This is the fixed right-hand mast rail of a driverless 1000 kg stacker, 300 a year. Measure x outward from the mast's centre, y back from the rail's front, z from the floor. It stands on a plate at z = 66. Rollers 89.6 in diameter run in it at x = 332 to 350, up to z = 1665, each pressing fore or aft with up to 9.5 kN; smaller rollers push outward at x = 356 with 1.9 kN. The rail sees 5.2 kN m of bending. A side panel bears at y = 120, with M5 screws at x = 362, z = 400, 890, 1270 and 1520. A guard takes an M6 screw from outside at y = 12, z = 116. Optional fittings need M5 threads in front at (x, z) = (341, 1616), (360, 1590) and (360, 1335). M6 studs in the wall in front end level with the rail's face at x = 343, z = 535 and 615, and may stand slightly proud.

Rollers that push both ways and a side roller on the web call for a channel that opens inward. I saw it from rolled S355 mast channel, 120 x 38 with 15 mm walls, whose parallel flanges leave a 90 mm track: 0.4 of play for the rollers. The section modulus is 67 900 mm³, so 5.2 kN m gives 77 MPa.

The length is 1666, which ends the rail at 1732, 22 above the highest roller's rim. The panel's screws enter the web end-on, where there is depth for 10 mm of thread. The front threads are 8 deep and the guard's is 9. All are blind, so no hole breaks into a track. Two 9 mm recesses, 3 deep before the drill's point, give the wall's studs room. The only work after sawing is drilling and tapping.

The model, in FreeCAD:

```python
"""Outer rail right. Here y counts from the truck's nose, so the rail's front is at y = 252; the rail is drawn at +x and mirrored at the end to -x, the truck's right."""

import math

import FreeCAD as App
import Part
from FreeCAD import Vector

RAIL_DEEP, RAIL_WIDE, RAIL_WALL = 120, 38, 15  # one rolled channel for both stages, with parallel flanges
OUTER_X, OUTER_Y, MAST_TOP = 371, 252, 1732  # back of the web, front flange, top
RAIL_SCREWS = [(341, 1616), (360, 1590), (360, 1335)]  # they plug the threads for optional fittings
PANEL_SCREW_X = 362
PANEL_SCREW_Z = (400, 890, 1270, 1520)
PUMP_X = -268
PUMP_Z = 545
MANIFOLD_HIGH = 60
PUMP_MOUNTS = (150, 80)
BASE_TOP = 66
GUARD_Z = 116
GUARD_SCREW_Y = 264
PITCH = {3: 0.5, 4: 0.7, 5: 0.8, 6: 1, 8: 1.25, 10: 1.5, 12: 1.75, 16: 2}
CLEAR = {3: 3.4, 4: 4.5, 5: 5.5, 6: 6.6, 8: 9, 10: 11, 12: 13.5, 16: 17.5}
FORE = Vector(0, -1, 0)
AFT = Vector(0, 1, 0)
RIGHT = Vector(-1, 0, 0)
SIDES = (1, -1)


def tan(angle):
    return math.tan(math.radians(angle))


def grid_of(across, along):
    return [(sx * across / 2, sy * along / 2) for sx in SIDES for sy in SIDES]


def block(x, y, z):
    """A box between two values on each axis."""
    return Part.makeBox(x[1] - x[0], y[1] - y[0], z[1] - z[0], Vector(x[0], y[0], z[0]))


def holes(shape, d, points, way, deep):
    for p in points:
        shape = shape.cut(Part.makeCylinder(d / 2, deep, Vector(*p), way))
    return shape


def drilled(shape, d, points, way, deep):
    """Blind holes that end in the drill's point."""
    shape = holes(shape, d, points, way, deep)
    for p in points:
        shape = shape.cut(Part.makeCone(d / 2, 0, d / 2 / tan(59), Vector(*p) + way * deep, way))
    return shape


def tapped(shape, d, points, way, deep):
    """Blind threads, drilled three pitches deeper."""
    shape = drilled(shape, round(d - PITCH[d], 1), points, way, deep + 3 * PITCH[d])
    return holes(shape, d, points, way, deep)


def channel(back, front, low, high):
    """A length of mast channel that opens toward the middle."""
    outside = block((back - RAIL_WIDE, back), (front, front + RAIL_DEEP), (low, high))
    inside = block((back - RAIL_WIDE, back - RAIL_WALL), (front + RAIL_WALL, front + RAIL_DEEP - RAIL_WALL), (low, high))
    return outside.cut(inside)


def pump_mounts(y):
    return [(PUMP_X + u, y, PUMP_Z + MANIFOLD_HIGH / 2 + v) for u, v in grid_of(*PUMP_MOUNTS)]


rail = channel(OUTER_X, OUTER_Y, BASE_TOP, MAST_TOP)
rail = tapped(rail, 5, [(x, OUTER_Y, z) for x, z in RAIL_SCREWS], AFT, 8)
rail = tapped(rail, 5, [(PANEL_SCREW_X, OUTER_Y + RAIL_DEEP, z) for z in PANEL_SCREW_Z], FORE, 10)
rail = tapped(rail, 6, [(OUTER_X, GUARD_SCREW_Y, GUARD_Z)], RIGHT, 9)
rail = drilled(rail, CLEAR[8], [(-x, y, z) for x, y, z in pump_mounts(OUTER_Y) if -x > OUTER_X - RAIL_WIDE], AFT, 3)  # room for the power unit's studs

result = rail.removeSplitter().mirror(Vector(0, 0, 0), Vector(1, 0, 0))
Part.show(result)
```
